The fixed end of a slide's dust band is folded down over the outer face of a frame and has to be held there evenly, against a few newtons of drag from the passing table. From the band's level and middle line, the folded tab is 74 mm wide, 0.1 mm thick and reaches 9.5 mm down; the frame's top edge lies 3 mm down and its M3 threads 6.5 mm down, 18 mm each side, where the tab has open slots. Other screw heads begin 39 mm from the middle, and a cover's wall stands 6.3 mm in front of the frame, with room needed for M3 heads 3 mm high. It is one a slide, 2,000 a year, in dry and dusty halls.

Two screws alone would pin the thin tab at two spots and let it pucker between them. A straight bar spreads the clamping, so I cut one by laser from 2.5 mm stainless 304, which needs no plating beside the stainless band.

It is 70 mm long, 2 mm short of the tab at each end and 4 mm clear of the neighbouring screw heads. At 6 mm high, centred on the screws, it lies from 3.5 to 9.5 mm below the band's level. So it presses the tab only where the frame's face begins, and stays clear of the fold.

Bar, band and screw head add up to 2.5 + 0.1 + 3 = 5.6 mm, which leaves 0.7 mm to the cover. The two 3.4 mm holes suit M3, and the corners are rounded to 1 mm.

CAD program (CadQuery, mm):

```python
"""Hook bar, drawn lying flat: x runs down, y across the band and z toward the frame.

The origin is midway between the screws, 6.5 mm below the band's level, on the face under their heads.
"""

import cadquery as cq

BAR_W = 6
BAR_T = 2.5
HOOK_BAR_L = 70
HOOK_SCREW_Y = 18
CLEARANCE = {2.5: 2.9, 3: 3.4, 4: 4.5}
SIDES = (-1, 1)

bar = (
    cq.Workplane("XY")
    .rect(BAR_W, HOOK_BAR_L)
    .extrude(BAR_T)
    .edges("|Z")
    .fillet(1)
    .cut(
        cq.Workplane("XY")
        .pushPoints([(0, s * HOOK_SCREW_Y) for s in SIDES])
        .circle(CLEARANCE[3] / 2)
        .extrude(BAR_T)
    )
)

result = bar
```
